One bearing of a plastic granulator lies inside the belt cabinet, and it has to be greased from outside with the guards on. A grease gun pushes on an M8 x 1 nipple, which enters through a 14 mm hole in the cabinet's 2 mm steel wall, and this part passes the grease on to a copper pipe of 6 x 1 mm inside. Measured from the hole's centre on the wall's inner face, the pipe's union, with an M8 x 1 thread and 12 mm across flats, points upward 22 mm above and 8 mm in from the wall; drive belts run 39 mm from the wall, and 300 machines are built a year.

What is needed is a corner with two threads, fixed firmly enough to take the push of a grease gun. A piece of 25 mm square S235 bar, sawn 32 mm long, can be drilled for both and welded to the steel wall.

The 25 mm thickness puts the upper port 12.5 mm from the wall, where a spanner can turn the union. At the 8 mm that the pipe is laid out for, the union's corners, which reach 6.9 mm from its axis, clear the wall by 1.1 mm, but a spanner does not: a 12 mm open jaw, about 26 mm wide over its head, needs some 11 mm from axis to wall to swing the 60° from one pair of flats to the next. The union would sit about 3 mm too near the wall to be tightened; at 12.5 mm the jaw has some 1.5 mm to spare. The pipe's designer is asked to bend the pipe's end 4.5 mm farther out to suit. The block ends 14 mm short of the belts.

Both ports are tapped M8 x 1. The upper one is 10 mm deep, and the nipple's is 14 mm deep, which takes it 1.5 mm past the upper port's axis. A 4 mm drilling, as wide as the pipe's bore, runs down 22 mm from the upper port and meets the nipple's port from the side.

The face on the wall covers the 14 mm hole with at least 3 mm to spare all round, so the weld stays clear of the nipple.

CAD program (OpenSCAD, mm):

```openscad
// Grease block. The origin is the middle of its top face, at the mouth of the upper port, and z is up.
// The cabinet's wall lies at x = -12.5, and the centre of its hole at z = -22.

$fn = 96;
eps = 0.01;

UNION_TAP = 10;
NIPPLE_TAP = 14;  // past the axis of the upper port's drilling
GREASE_BLOCK = [25, 25, 32];  // thick enough to give a spanner room between union and wall
PORT_DROP = 22;
PIPE_D = 6;
PIPE_WALL = 1;

// A hole from the origin down to depth.
module drill(d, depth) {
    translate([0, 0, -depth])
        cylinder(d = d, h = depth + eps);
}

difference() {
    translate([-GREASE_BLOCK[0] / 2, -GREASE_BLOCK[1] / 2, -GREASE_BLOCK[2]])
        cube(GREASE_BLOCK);

    // M8 x 1
    drill(8, UNION_TAP);
    translate([-GREASE_BLOCK[0] / 2, 0, -PORT_DROP])
        rotate([0, -90, 0])
            drill(8, NIPPLE_TAP);

    drill(PIPE_D - 2 * PIPE_WALL, PORT_DROP);
}
```
